- Carries the stepper motor that turns a laboratory robot's column, and lets its toothed belt be tensioned.
- Datum: motor axis, on the top face of the plate below (z = 0). The belt pulls towards -y.
- Motor: stands above, 42 square, four M3 threads 4.5 deep on a 31 square, pilot Ø22 x 2, shaft 24 long pointing down.
- Plate: opening 40 (x) x 46 (y) with 6.5 corner radii; M4 threads at (0, -32), (-14, 32) and (14, 32).
- The pulley must sit on the shaft from 10 to 19 below z = 0, so the motor's face may stand at most 5 above the plate.
- Adjustment: 4 mm in all along y, locked from above with the motor in place.
- Belt pull up to about 100 N. Dry, indoors.
- 200 a year.

The motor has to slide along the belt and then stay put under 100 N, with every locking screw reachable from above. A flat plate does this, cut by laser from 3 mm stainless sheet with no bends. The steel resists marking by the screw heads, which would otherwise pull the motor back to its old place at the next tensioning.

The plate is 44 x 80 mm, so it rests on 17 mm of the plate below at each end of the opening. Three slots, 8.5 x 4.5 mm, give M4 screws the 4 mm of travel. They lie 32 mm from the axis along y, so a 7 mm screw head stays at least 5.5 mm clear of the motor over the whole travel. Three screws at about 2 kN each and friction of 0.15 hold 900 N.

A 22.3 mm bore centres the motor. Its four M3 screws come from below, and their heads move freely inside the opening. At 3 mm the plate leaves the shaft long enough for the pulley.

The part in CadQuery (millimetres):

```python
"""Motor sled."""

import cadquery as cq

CLEARANCE = {2: 2.4, 2.5: 2.9, 3: 3.4, 4: 4.5, 5: 5.5}

SLED_T, SLED_SLIDE, SLED_SCREWS = 3, 4, [(0, -32), (-14, 32), (14, 32)]  # thickness, travel, and the screws' places about the motor's axis
NEMA17, MOTOR_PILOT = (42, 58, 15.5, 4.5), 22  # width, length, half the hole square, depth of the threads


def make_motor_sled():
    """Carries the motor. Its slots let the toothed belt be tensioned, and their screws are reached from above."""
    return (
        cq.Workplane("XY")
        .box(44, 80, SLED_T, centered=(True, True, False))
        .edges("|Z")
        .fillet(4)
        .faces(">Z")
        .workplane(origin=(0, 0, 0))
        .hole(MOTOR_PILOT + 0.3)
        .rarray(2 * NEMA17[2], 2 * NEMA17[2], 2, 2)
        .hole(CLEARANCE[3])
        .pushPoints(SLED_SCREWS)
        .slot2D(CLEARANCE[4] + SLED_SLIDE, CLEARANCE[4], 90)
        .cutThruAll()
    )


result = make_motor_sled()
```
